Where a robot's wrist joint turns, a cast, painted housing faces the collar of the next link. We need something between them for the joint's rubber dust seal to run on, and to keep the two metals apart if they touch.

From the housing's end face: the housing is 93 mm across, with an 86 mm counterbore 3 mm deep. The collar's face stands 1.2 mm away, and its outside is 88.2 mm. A 78 mm spigot passes through the middle and turns with the collar. The greased seal sits round the collar; its lip, about 1 mm wide, reaches 0.5 mm past the collar's face when free and runs at about 90 mm diameter.

The joint turns at up to 180°/s, to and fro, between 0 and 50 °C, in dust and splashes. 15,000 pieces a year.

At 180°/s the lip slides at only 0.14 m/s, so heat is no concern. A smooth, low-friction face is what counts, and acetal gives it straight from an injection mould.

The section is an L. Its flat part is 0.9 mm thick, which leaves 0.3 mm to the collar: the gap stays small, and the seal's lip is still bent by 0.2 mm. It runs from 79 to 93 mm diameter, so it covers the housing's whole end face and leaves the lip room on both sides.

A collar on the back, 85.7 mm across and 2.7 mm deep, centres the ring in the counterbore with 0.15 mm of play all round. It ends 0.3 mm short of the bottom, so the flat part always seats first. The bore clears the turning spigot by 0.5 mm.

Behind the flat part, the collar is open to 83.7 mm, which leaves it a 1 mm wall, close to the flat part's 0.9 mm; the flat part keeps its 79 mm bore. Solid from that bore out to 85.7 mm, the collar would be 3.35 mm thick, nearly four times the flat part. It would cool later and shrink more, and could pull the running face out of flat, where the lip has only 0.2 mm of bend and the gap is only 0.3 mm.

Nothing fastens the ring. Once the next link is on, it can't leave its seat, and a worn one lifts out when the wrist is taken off.

The model, in build123d:

```python
"""Wear ring."""

import math
from dataclasses import dataclass
from build123d import *

WRIST_HEIGHT = 119.85
LEAD = 0.5  # lead-in chamfer
PLAY = 0.02  # on the radius of a pilot or a bonded seat
RING_THICK, WRIST_RING_THICK, RING_GAP = 1.5, 2.4, 0.2
RIDGE_IN = 13
RIDGE_HIGH = 3.5
NECK_WALL = 6
TOOTH_RELIEF = 1.3
CLAMP_HALF = 6.5
SPIGOT_R = 39
SPIGOT_STOP = 3
WEAR_THICK, WEAR_GAP, WEAR_R, WEAR_DEEP = 0.9, 0.3, 43, 3
WEAR_WALL = 1  # of the collar: near the flat part's thickness, so that the moulded running face stays flat
SEAL_WIDE = 4
BEARING_WIDE = 7
BEARING_HIGH = 6
PLATE_THICK = 6
PLATE_PILOT = 1.5
OUTPUT_GRIP = 6.4
TUBE_WALL = 1
LINER_WALL = 0.5
STAR_UP = 3.2
STAR_THICK = 1.5
WASHER_THICK = 1
LINING_THICK = 0.5
CIRCLIP = {19: (1.2, 18), 24: (1.2, 22.9), 34: (1.5, 32.3)}  # DIN 471, by the shaft: thickness, groove
MAGNET_UP = 18.6
BOARD_UP = 20
BOARD_THICK = 1.6
SPACER_HIGH = 3
CABLE_NOTCH = 14
LEAD_RISE = 38


def tan(degrees):
    return math.tan(math.radians(degrees))


@dataclass(eq=False)
class Size:
    """A joint size. Its frame: z along the axis toward the lid, the output toward -z, x out through the port."""

    name: str
    r: float
    out: float  # to the middle of the flat ring at the output
    port: float  # to the middle of the flat ring at the port
    band: float
    blend: tuple  # radius between barrel and port: in the crotch, on the flank
    rim: tuple  # height on the axis, slant
    top: tuple  # of the lid: height on the axis, slant
    taper: float
    post_r: float
    post_angles: tuple
    lid_screw: int
    screw_sink: float
    wall: float
    gear: tuple  # catalogue size, diameter, length, outer ring's length, circular spline's diameter
    gear_bolts: tuple  # circle, count, length
    output_bolts: tuple  # the two smaller gears are ordered with these threads in place of the catalogue's sixteen
    o_rings: tuple  # bore and cord, against the housing and against the output flange
    bolt: int
    motor: tuple  # diameter, bore, stack, end winding
    shaft: tuple  # diameter, bore
    tube: float  # the cable tube's turned ends
    spout: float  # how far it stands out of the flange, so that the wires have 145, 123 or 107 mm on the axis to twist in
    hub_seat: float  # in the shaft, for the encoder hub
    seal_high: float
    preload: tuple  # the waves of the motor bearings' washer, and its least force as fitted
    clutch: tuple  # the disc spring's thickness, and the slip torque that its nut is set to
    star_form: tuple  # the width of its ring and of an arm's root, and the radius between them
    lead_notch: float
    plate_bolt: int
    plate_angles: tuple
    pin: tuple  # the brake pin's radius and angle
    lead_angle: float
    bridge_x: float
    fuse: float  # where the 48 V goes on in wires that the control box's breaker doesn't protect
    sockets: dict  # x, y, turn
    torque: tuple  # the gear's rating at full speed, and the joint's peak
    speed: float
    motor_torque: tuple
    grams: tuple  # flexspline, circular spline, wave generator, stator, rotor

    def __post_init__(self):
        self.clamped = self.band > 2 * CLAMP_HALF
        self.half = self.band / 2
        self.end = self.half - self.out + (RING_GAP if self.clamped else WEAR_THICK + WEAR_GAP)
        self.seat_r = self.r - (RING_THICK if self.clamped else WRIST_RING_THICK)
        self.ridge_r = self.r - RIDGE_IN
        self.neck_r = self.ridge_r - RIDGE_HIGH
        self.mouth_r = self.neck_r - NECK_WALL if self.clamped else SPIGOT_R - SPIGOT_STOP
        self.teeth = self.output_bolts[1]
        self.room_r = self.r - self.wall
        self.gear_r, self.spline_r, self.pitch_r = self.gear[1] / 2, self.gear[4] / 2, self.gear[0] * 2.54 / 2
        self.gear_face = -self.out + (TOOTH_RELIEF + self.bolt + 0.3 + OUTPUT_GRIP if self.clamped else self.half + 2)
        self.gear_back = self.gear_face + self.gear[2]
        self.gear_front = self.gear_back - self.gear[3]
        self.nose_top = self.gear_face + 0.4
        self.cam = (self.gear_face + 4.6, self.gear_face + self.gear[2] / 2 + 1)
        self.bolt_ring = self.gear_back + 2 * self.bolt + 1
        self.shaft_r = self.shaft[0] / 2
        self.cam_r, self.nose_r, self.rotor_r = self.shaft_r - 0.5, self.shaft_r - 1.5, self.shaft_r + 2
        self.bearing_r = self.shaft_r + BEARING_HIGH
        self.hub_r = self.bearing_r + self.wall
        self.front_bearing = self.gear_back + SEAL_WIDE + 1
        self.stator_r = self.motor[0] / 2
        self.stack = self.front_bearing + BEARING_WIDE + 1
        self.stack_top = self.stack + self.motor[2]
        self.winding_top = self.stack_top + self.motor[3]
        self.plate = self.winding_top + 1 + PLATE_THICK
        self.sleeve_top = self.plate - PLATE_THICK + PLATE_PILOT
        self.rear_bearing = self.plate - 2.5 - BEARING_WIDE
        self.star = self.plate + STAR_UP
        self.star_r = self.shaft_r + self.star_form[0]
        self.disc = self.clutch[0]
        self.disc_high = round(1.4 * self.disc, 1)  # half flat
        self.clutch_foot = self.star - LINING_THICK - WASHER_THICK
        self.clutch_top = self.star + STAR_THICK + LINING_THICK + WASHER_THICK
        self.nut = self.clutch_top + self.disc_high
        self.clip_thick = CIRCLIP[2 * self.cam_r][0]
        self.journal_r = self.shaft_r - PLAY / 2
        self.flange_face = -self.out + (TOOTH_RELIEF if self.clamped else -self.half)
        self.seal_floor = self.gear_face - SEAL_WIDE - 0.5
        self.tube_foot = self.flange_face - self.spout
        self.tube_long = self.plate + MAGNET_UP - self.tube_foot
        self.plug_hole = self.tube - 2 * (TUBE_WALL + LINER_WALL)  # in liner, board and heat plate
        self.board = self.plate + BOARD_UP
        self.board_r = self.room_r - 0.7
        self.board_top = self.board + BOARD_THICK
        self.heat = self.board_top + SPACER_HIGH
        self.bridge = (16, 26) if self.clamped else (12, 20)  # the six transistors under the thermal pad
        self.lead_r = self.stator_r - (4.5 if self.clamped else 6.5)
        self.rise_r = max(self.lead_r, LEAD_RISE)
        self.notch_x = self.stator_r + 2 + CABLE_NOTCH / 2
        self.lid_floor = self.lid_screw - 5.8 if self.lid_screw < 10 else 3


SMALL = Size("Small", r=46.5, out=62, port=WRIST_HEIGHT - 62, band=10, blend=(5, 9), rim=(33, 22), top=(54, 4), taper=1.6,
             post_r=38.4, post_angles=(60, 180, 300), lid_screw=8, screw_sink=4.3, wall=3.5,
             gear=(17, 80, 26.5, 15, 60), gear_bolts=(74, 12, 20), output_bolts=(54, 12, 12), o_rings=((65, 1.5), (46, 1)), bolt=3,
             motor=(60, 39, 13, 5.5), shaft=(20, 14), tube=12, spout=5, hub_seat=16, seal_high=4, preload=(3, 15), clutch=(0.5, 0.6), star_form=(3.5, 7, 12), lead_notch=7,
             plate_bolt=3, plate_angles=(35, 145, 215, 325),
             pin=(34.5, 270), lead_angle=99, bridge_x=-25, fuse=8,
             sockets={"port power": (29, 14, 90), "port bus": (29, -13, 90), "tube power": (5.75, 32, 180), "tube bus": (-2, -21, 0),
                      "motor": (-22.5, 24, 45), "brake": (-17, -32, 90)},
             torque=(24, 54), speed=180, motor_torque=(0.55, 1.8), grams=(270, 220, 70, 150, 65))


class Round(float):
    """The radius of a profile's corner."""


def corner_points(profile):
    """The points of each corner of a closed profile, in which (r, z, c) has a chamfer c, and (r, z, Round(c)) a radius."""
    for before, here, after in zip(profile[-1:] + profile, profile, profile[1:] + profile):
        at = Vector(here[:2])
        a, b = ((Vector(other[:2]) - at).normalized() for other in (before, after))
        if len(here) == 2:
            points = [at]
        elif isinstance(here[2], Round):
            half = a.get_angle(b) / 2
            centre = at + (a + b).normalized() * (here[2] / math.sin(math.radians(half)))
            spoke = at + a * (here[2] / tan(half)) - centre
            points = [centre + spoke.rotate(Axis.Z, math.copysign(180 - 2 * half, b.cross(a).Z) * k / 6) for k in range(7)]
        else:
            points = [at + a * here[2], at + b * here[2]]
        yield [(p.X, p.Y) for p in points]


def outline(profile, plane=Plane.XZ):
    points = list(corner_points(profile))
    with BuildSketch(plane) as sketch:
        with BuildLine():
            for here, after in zip(points, points[1:] + points):
                if len(here) == 2:
                    Line(here)
                elif len(here) > 2:
                    ThreePointArc(here[::3])
                Line(here[-1], after[0])
        make_face()
    return sketch.sketch


def wear_ring_profile():
    face, bore, seat = -WEAR_THICK, SPIGOT_R + 0.5, WEAR_R - 0.15
    inside = seat - WEAR_WALL
    return [(bore, face), (SMALL.r, face), (SMALL.r, 0), (seat, 0), (seat, WEAR_DEEP - 0.3, LEAD), (inside, WEAR_DEEP - 0.3), (inside, 0), (bore, 0)]


profile = wear_ring_profile()

with BuildPart() as part:
    revolve(outline(profile), Axis.Z)

result = part.part
```
